- Inner frame of a plug-in surge module. Datum: module centre, z up from the bay floor it plugs onto.
- Shell over it: 15.8 x 42.8 inside at its foot, narrowing upward by 0.55° a side, 47.9 high (46.5 beyond y = -11), with 5 x 2.5 holes in both ends, lower edge z = 4.75. A grip in each end, z = 24.9 to 42.7, bends in by 1 when pinched.
- Varistor with electrodes: 34 x 34 x 5.5, centred at y = 1.4, z = 25, to be sealed in liquid resin. A 5 x 8 solder tab at y = -5.5, z = 24 must be reached from the other side. The second electrode's tail, 0.5 x 9, passes through to that side at y = -17.25, z = 24. A foam seal, 19.4 x 16 x 0.5, centred at y = -8.7, z = 24, fits round both.
- Blades 1 thick and 8 wide at y = 14.5 and -18, tips at z = -9. Bay contacts start at z = -2.7. Each blade has a toe, z = 4.6 to 5.9, that reaches across to x = -6 and takes the force of plugging.
- A lever turns 30° about x at y = 6.5, z = 5, pushed by a 4 N spring, 4.6 across. Its green flag passes under a lid window at y = 16.8; what lies below must then read "failed".
- Bay floor has a 3.8 x 5.8 hole at y = -6, to refuse other types of module, and a 4 x 6 arc vent at x = 4.4, y = 1. Collars 11.5 x 4.5 and 3.2 high stand on it round the blades.
- Hot solder at 138 °C; arcs. 400,000 a year.

Resin on one side and a moving lever on the other call for a wall between them. A 1.2 mm middle wall divides the 15.5 mm frame into a 7.75 mm deep varistor chamber, which lies open for pouring, and a dry room for the disconnect. Openings in the wall let the tab and the tail through. The foam seal lies in a 0.3 mm recess round both and keeps the resin out of the dry room, so it goes in before pouring.

PBT-GF30 V0 stays stiff next to melting solder. It is moulded in red, so its own roof is the "failed" signal under the window. The roof also screens the window from the arc.

The dry side carries a 3 mm pivot, a cup for the spring and a stop for the lever. They all point the same way, so the mould needs one pull.

The coding pin reaches z = -6.8. On a module of another type, whose pin stands elsewhere, it lands on the bay floor while the blade tips are 2.2 mm below it, 0.5 mm short of the contacts. Two barbs snap into the shell.

The part in CadQuery (millimetres):

```python
"""Carrier. Here z = 0 lies 18.5 below the bay floor, so the brief's z is this z less BAY_FLOOR."""

from math import radians, tan
import cadquery as cq

DRAFT = 0.55
FIT = 0.1
PLAY = 0.2
LEAN = tan(radians(DRAFT))
BAY_FLOOR = 18.5
BARB = 0.7
COLLAR_TOP = 21.7
VENT, VENT_AT = (4, 6), (4.4, 1)
SQUEEZE = 1
CONTACT_W = 8
SHELL = (17.8, 45)
ROOM = (15.8, 42.8)
CEILING = 65
PAD = 67.8
PAD_UNDER = 66.4
WEB, HALF, CARRIER_TOP, GALLERY = 1.2, 7.75, 62.4, (20, 24.5)
END_WALL, RELIEF_Z = 1.1, (27, 61)
ARCH_Y, ARCH_Z = 12, (COLLAR_TOP + PLAY, COLLAR_TOP + PLAY + END_WALL)  # the floor steps up over the bay's collars
CATCH, CATCH_Z = (5, 2.5), 23.5
KEY, KEY_Y = (3, 5, 7), -6
LINE_Y, EARTH_Y = 14.5, -18  # the line blade stands 7 mm through air from the grip
BLADE_T = 1
BLADE_GUIDES = (26.5, 36.5)
PLATE_T = 0.5
TAB, TAB_Y, TAB_Z, TAB_H = (5, 8), -5.5, 42.5, 0.9
TAB_WINDOW = [side + 2 * (TAB_H + PLAY) for side in TAB]
TAIL_Y = EARTH_Y + (BLADE_T + PLATE_T) / 2
SEAL = (19.4, 16)
SEAL_Y = -8.7
SEAL_SEAT = 0.3
STRIP_T = 0.3
STRIP_W = 9
RAMP = 35
KNEE_Y = TAB_Y + TAB[0] / 2 + 0.5
RAMP_RUN = 1 / tan(radians(RAMP))
TOE_Z = (ARCH_Z[1] + FIT, GALLERY[1] - FIT)
PIVOT_Y = 6.5
PIVOT_Z = 23.5
PIVOT_D = 3
POST_X = 7.4
SWING = 30
LEVER_X = WEB + FIT
LAND = 0.5
SHIELD_STOP = (23, 28)
SHIELD_Y = KNEE_Y + STRIP_T / 2 * tan(radians(RAMP / 2)) + (LEVER_X - WEB + LAND) * RAMP_RUN
FLAG_X = 5.5
CRANK_Y = 18.2
CRANK_END = -8.5
SPRING_Z = 33.3
SEAT_Y = LINE_Y - BLADE_T / 2 - PLAY - WEB
SEAT_W = 5.6
CHEEKS = (1.5, 3)


def span(u0, u1, v0, v1):
    """The corners of a rectangle, from edge to edge."""
    return [(u0, v0), (u1, v0), (u1, v1), (u0, v1)]


def both_sides(half):
    return half + [(-u, v) for u, v in half[::-1]]


def drafted(x, depth, points):
    """A prism on a side view at x, depth long; it narrows with the draft."""
    base = cq.Wire.makePolygon([cq.Vector(x, y, z) for y, z in points], close=True)
    end = base.offset2D(-abs(depth) * LEAN, "intersection")[0].translate(cq.Vector(depth, 0, 0))
    return cq.Workplane(obj=cq.Solid.makeLoft([base, end], True))


def barbs(face, z, window):
    """Two opposite snap barbs for windows of that size: a ramp above, a square catch below."""
    barb = [(face - PLAY, z), (face + BARB, z), (face + BARB, z + 0.4), (face - PLAY, z + window[1] - PLAY)]
    return (
        cq.Workplane("YZ")
        .polyline(barb).close()
        .polyline([(-y, z) for y, z in barb]).close()
        .extrude(window[0] / 2 - PLAY, both=True)
    )


def carrier_edge(z, inset):
    """A point on the edge of the carrier's side view; it narrows with the shell's draft."""
    return (ROOM[1] / 2 - 0.1 - inset - (z - BAY_FLOOR) * LEAN, z)


def chamber():
    z0, z1 = GALLERY[1] + WEB, CARRIER_TOP - WEB
    return drafted(-HALF, HALF, both_sides([carrier_edge(z, SQUEEZE + END_WALL) for z in (z0, z1)]))


def seal_seat():
    return (
        cq.Workplane("YZ")
        .moveTo(SEAL_Y, TAB_Z)
        .rect(SEAL[0] + PLAY, SEAL[1] + PLAY)
        .extrude(SEAL_SEAT)
        .edges("|X")
        .fillet(1)
    )


def blade_slots():
    slots = cq.Workplane("XY", origin=(0, 0, ARCH_Z[0]))
    tight, wide = BLADE_T / 2 + FIT, BLADE_T / 2 + FIT + (HALF + CONTACT_W / 2) * LEAN
    for y in LINE_Y, EARTH_Y:
        slots = slots.polyline(
            [(-CONTACT_W / 2 - FIT, y - tight), (HALF, y - wide), (HALF, y + wide), (-CONTACT_W / 2 - FIT, y + tight)]
        ).close()
    return slots.extrude(END_WALL + PLAY)


def spring_seat(face, way):
    """The outline of a U that cups one end of the trip spring and opens along way."""
    back = face - way * WEB
    low, high = [face + way * cheek for cheek in CHEEKS]
    inner, outer = SEAT_W / 2, SEAT_W / 2 + WEB
    return [
        (back, SPRING_Z - outer),
        (back, SPRING_Z + outer),
        (high, SPRING_Z + outer),
        (high, SPRING_Z + inner),
        (face, SPRING_Z + inner),
        (face, SPRING_Z - inner),
        (low, SPRING_Z - inner),
        (low, SPRING_Z - outer),
    ]


face, guide, end = cq.Plane.named("YZ", origin=(WEB, 0, 0)), BLADE_T / 2 + FIT, SQUEEZE + END_WALL

# its red roof screens the window from the arc, and fills it once the flag has gone
side = [
    (ARCH_Y, BAY_FLOOR),
    (ARCH_Y, ARCH_Z[0]),
    carrier_edge(ARCH_Z[0], 0),
    carrier_edge(RELIEF_Z[0], 0),
    carrier_edge(RELIEF_Z[0], SQUEEZE),  # room for the pinched grips
    carrier_edge(RELIEF_Z[1], SQUEEZE),
    carrier_edge(RELIEF_Z[1], 0),
]
right, left = [
    side + [carrier_edge(top, 0), carrier_edge(top, WEB), carrier_edge(CARRIER_TOP, WEB)]
    for top in (PAD_UNDER, CEILING)
]
side_view = right + [(-y, z) for y, z in left[::-1]]
carrier = drafted(0, HALF, side_view).union(drafted(0, -HALF, side_view))
carrier = carrier.intersect(
    cq.Workplane("XZ")
    .polyline(both_sides([(HALF, BAY_FLOOR), (HALF - (PAD - BAY_FLOOR) * LEAN, PAD)]))
    .close()
    .extrude(SHELL[1], both=True)
)
carrier = carrier.cut(chamber())

for x, depth, top in (-HALF, HALF, GALLERY[1]), (HALF, WEB - HALF, CARRIER_TOP - WEB):  # gallery, and room of the disconnect
    half = [
        (ARCH_Y - WEB, GALLERY[0]),
        (ARCH_Y - WEB, ARCH_Z[1]),
        carrier_edge(ARCH_Z[1], end),
        carrier_edge(top, end),
    ]
    carrier = carrier.cut(drafted(x, depth, both_sides(half)))

# way of the flag's arm past the roof
carrier = carrier.cut(
    cq.Workplane("YZ", origin=(HALF, 0, 0))
    .polyline(span(CRANK_END, CRANK_Y + 3 * PLAY, CARRIER_TOP - 2 * WEB, CEILING))
    .close()
    .extrude(FLAG_X - 2 * PLAY - HALF)
)

# arc vent, over the one in the bay's floor
vent = span(VENT_AT[1] - VENT[1] / 2, VENT_AT[1] + VENT[1] / 2, BAY_FLOOR - 1, GALLERY[0] + 1)
carrier = carrier.cut(drafted(HALF, VENT_AT[0] - VENT[0] / 2 - HALF, vent))
carrier = carrier.cut(seal_seat())

# openings for the tab, the tail and the blades' toes
carrier = carrier.cut(
    cq.Workplane(face)
    .moveTo(TAB_Y, TAB_Z)
    .rect(*TAB_WINDOW)
    .moveTo(TAIL_Y, TAB_Z)
    .rect(PLATE_T + PLAY, STRIP_W + PLAY)
    .pushPoints([(y, (TOE_Z[0] + TOE_Z[1] + 0.02) / 2) for y in (LINE_Y, EARTH_Y)])
    .rect(2 * BLADE_T, TOE_Z[1] + 0.02 - TOE_Z[0])
    .extrude(-WEB)
)
carrier = carrier.cut(blade_slots())

# pivot and spring seat
carrier = carrier.union(
    cq.Workplane(face).moveTo(PIVOT_Y, PIVOT_Z).circle(PIVOT_D / 2).extrude(POST_X - WEB, taper=DRAFT)
)
carrier = carrier.union(drafted(WEB, POST_X - WEB, spring_seat(SEAT_Y, -1)))

# the tripped shield's edge stops here
carrier = carrier.union(
    cq.Workplane(face)
    .polyline(span(SHIELD_Y - PIVOT_Y - WEB, SHIELD_Y - PIVOT_Y, *SHIELD_STOP))
    .close()
    .extrude(2.8)
    .rotate((0, 0, 0), (1, 0, 0), SWING)
    .translate((0, PIVOT_Y, PIVOT_Z))
)

# blade guides
carrier = carrier.union(
    cq.Workplane(face)
    .pushPoints([(y + way * (guide + 0.5), z) for y in (LINE_Y, EARTH_Y) for z in BLADE_GUIDES for way in (-1, 1)])
    .rect(1, 1)
    .extrude(2.8)
)

# coding pin: it stops a wrong cartridge before the blades touch the clips
carrier = carrier.union(
    cq.Workplane("XY", origin=(0, KEY_Y, BAY_FLOOR + PLAY - KEY[2])).box(*KEY, centered=(True, True, False))
)
carrier = carrier.union(barbs(ROOM[1] / 2 - PLAY, CATCH_Z, CATCH))

result = carrier
```
